Under a spray drone, a side bar ties the front and rear crossbars of the landing gear together. Both are 16 mm round tubes that meet at right angles in one plane, and two of this part, one above and one below, close round each joint. The side bar stops 9 mm from the crossbar's axis. Vertical M4 bolts pass through the crossbar where the axes cross and through the side bar 23 mm from there. Parked on a slope, the joint passes up to 90 N along the side bar, in mud and fertiliser; 1,200 pieces a year.

Two identical shells need only one mould, and 1,200 pieces a year can pay for a simple one. Glass-filled nylon, PA6-GF30, doesn't corrode and is stiff enough to clamp.

Each shell has a 3 mm wall round half of both tubes. The run covers 30 mm of the crossbar, and the branch ends 34 mm from the crossbar's axis, so it covers 25 mm of the side bar. The inside follows the tubes' half rounds, so the part leaves the tool without slides, and the outer sides have 1.5 degrees of draft.

The parting face stays 0.4 mm back from the tubes' middle plane. The two shells therefore never meet, and the bolts press them onto the tubes. A flat 10 mm boss seats each bolt's head or nut on the round back.

The bolts carry the pull: 90 N on two 3 mm walls and a 4 mm bolt is under 4 MPa.

The model, in FreeCAD:

```python
"""Bar tee half."""

import math

import FreeCAD as App
import Part
from FreeCAD import Vector

clear = {3: 3.4, 4: 4.5}
bar_d = 16
tee_wall, tee_gap, tee_boss_d, tee_draft = 3, 0.4, 10, 1.5
bar_tee = (bar_d, 30, bar_d, 34, 9, 23)


def drilled(shape, places, d, depth):
    """Holes that go down from each place."""
    for place in places:
        shape = shape.cut(Part.makeCylinder(d / 2, depth, place - Vector(0, 0, depth)))
    return shape


def tee_bolts(size):
    """(y, height of the seat) of a tee's two cross bolts."""
    return [(0, size[0] / 2 + tee_wall + 0.5), (size[5], size[2] / 2 + tee_wall + 0.5)]


def tee_body(size, grow, past=0):
    """Run along x, branch along y: the tubes' room, or with grow the outside."""
    run_d, run_l, branch_d, branch_l, seat, _ = size
    root = min(branch_d / 2, run_d / 2 - 1.5) + grow
    length = run_l + 2 * past
    run = Part.makeCylinder(run_d / 2 + grow, length, Vector(0, 0, -length / 2))
    run.rotate(Vector(0, 0, 0), Vector(0, 1, 0), 90)
    neck = Part.makeCone(root, branch_d / 2 + grow, seat)
    branch = Part.makeCylinder(branch_d / 2 + grow, branch_l + past - seat, Vector(0, 0, seat))
    for shape in (neck, branch):
        shape.rotate(Vector(0, 0, 0), Vector(1, 0, 0), -90)
    return run.multiFuse([neck, branch]).removeSplitter()


def rectangle(x, y, z):
    """A rectangular wire about the z axis, from -x to x and -y to y."""
    return Part.makePolygon([Vector(-x, -y, z), Vector(x, -y, z), Vector(x, y, z), Vector(-x, y, z), Vector(-x, -y, z)])


size = bar_tee

run_l, branch_l = size[1], size[3]
height = 20
inset = height * math.tan(math.radians(tee_draft))
block = Part.makeLoft([
    rectangle(run_l / 2, branch_l, tee_gap),
    rectangle(run_l / 2 - inset, branch_l - inset, tee_gap + height),
], True, True)
half = tee_body(size, tee_wall).common(block)
bosses = [
    Part.makeCone(tee_boss_d / 2 + 0.2, tee_boss_d / 2, tee_wall, Vector(0, y, seat - tee_wall))
    for y, seat in tee_bolts(size)
]
half = half.multiFuse(bosses).removeSplitter()
half = half.cut(tee_body(size, 0, 1))
half = drilled(half, [Vector(0, y, seat) for y, seat in tee_bolts(size)], clear[4], 8)

result = half.removeSplitter()
Part.show(result)
```
